- Patch panel on top of a junction box, where students plug in 2 mm safety leads.
- It holds 31 sockets: 23 inputs, 6 outputs, one red and one black for the supply. The three groups must be easy to tell apart.
- Each socket: M6 x 0.75 thread, collar 9.4 across on top, round nut 9 across below, in sheet of up to 3 mm.
- Datum: middle of the box's top, which is 120 x 120; y to the rear.
- M3 nuts in the top at (±48, ±49).
- The top's opening runs from x -38 to 42 and y -53 to 44; every nut must pass through it.
- For service the panel is taken off with its sockets and laid beside the box.
- 150 a year.

A flat plate is enough: 1.5 mm DC01, laser-cut to 106 x 110 and powder-coated. It covers the opening on all sides and stays inside the box's top.

The sockets stand in columns of 8, 8 and 7 for the inputs and a fourth column of 6 for the outputs. The supply pair sits apart at the front, at y -47. Rows are 10.5 mm apart, which leaves 1.1 mm between collars. Eight of them and the supply row fill the opening's 97 mm, with the front nuts 1.5 mm from its edge. Columns are 21.5 apart, so 12 mm stays free between collars for a name beside each socket.

The holes are 6.4 mm for the M6 thread. Four 3.4 mm holes at the corners hold the panel, so four screws free it with all its wiring.

The part in CadQuery (millimetres):

```python
"""Socket panel."""

import cadquery as cq

CLEAR = {3: 3.4, 4: 4.5, 5: 5.5}
THIN = 1.5
PANEL_W, PANEL_D, PANEL_SCREWS = 106, 110, (96, 98)
SOCKET_X, SOCKET_COLUMN, SOCKET_Y, SOCKET_ROW, SOCKET_D = -30.5, 21.5, 37, 10.5, 6  # sockets for 2 mm safety plugs, M6 x 0.75
COLUMNS = [[(SOCKET_X + c * SOCKET_COLUMN, SOCKET_Y - r * SOCKET_ROW) for r in range(n)] for c, n in enumerate((8, 8, 7, 6))]
RED_SOCKET, BLACK_SOCKET = (-20, -47), (22, -47)
PANEL_HOLES = [(s * PANEL_SCREWS[0] / 2, t * PANEL_SCREWS[1] / 2) for s in (-1, 1) for t in (-1, 1)]
SOCKETS = [*(p for column in COLUMNS for p in column), RED_SOCKET, BLACK_SOCKET]

panel = (
    cq.Workplane("XY")
    .rect(PANEL_W, PANEL_D)
    .extrude(THIN)
    .edges("|Z")
    .fillet(2)
)
sockets = cq.Workplane("XY").pushPoints(SOCKETS).circle(SOCKET_D / 2 + 0.2).extrude(THIN)
screws = cq.Workplane("XY").pushPoints(PANEL_HOLES).circle(CLEAR[3] / 2).extrude(THIN)

result = panel.cut(sockets).cut(screws)
```
